A white toy robot's foot has a slot across its toe. An orange bar fills it as a colour accent.

Datum: the slot's centre at the foot's outer surface.
- The slot is 13.2 mm long and 1.6 mm high with round ends. It goes straight through the ABS wall, which is about 1.6 mm thick.
- The toe is curved: at the slot's ends the surface lies about 0.45 mm further back than at its middle. It also leans back as it rises, by about 0.36 mm for each mm of height.
- Behind the wall, 5 mm is free.
- No part of the bar may stand out of the surface, because the toe gets knocked.
- No gap should show round it.
- Finger loads and knocks, indoors.
- 100,000 a year.

With the slot given, the fit and the depth remain to be chosen. The bar is 13.14 × 1.54 mm, so only 0.03 mm is left on each side. That is too little to see, and enough for thin cement.

I keep the front face flat. Set flush at the slot's ends, it would lie about 0.45 mm below the surface in the middle. But the toe leans back, so near both ends the bar's upper edge would stand out by about 0.17 mm, which the brief forbids. The face therefore lies 0.3 mm deeper. Its upper edge is then at least 0.13 mm below the surface, and the middle of its face about 0.75 mm, so the toe takes the knocks and not the bar. A curved face would follow the toe more closely, but the bar could then be put in only one way round.

The depth is 1.9 mm. The bar's inner end then lies 0.75 + 1.9 = 2.65 mm behind the datum. There it reaches past the inside of the wall along its whole length, by about 0.3 mm at the slot's ends, so the cement bonds to all of the wall behind its face. The bar is pushed in against a stop behind the wall, which is taken away when the cement has set. It is a plain prism of orange ABS, injection moulded, with no flange and no slides in the mould.

The model, in CadQuery:

```python
"""Toe bar. The origin is the middle of its inner end, not the slot's centre at the foot's surface, which lies 2.65 further out; z runs out of the toe."""

import cadquery as cq

TOE_BAR = (13.2, 1.6)

length, height = TOE_BAR
result = cq.Workplane("XY").slot2D(length - 0.06, height - 0.06).extrude(1.9)  # keeps its upper edge below the leaning toe's surface
```
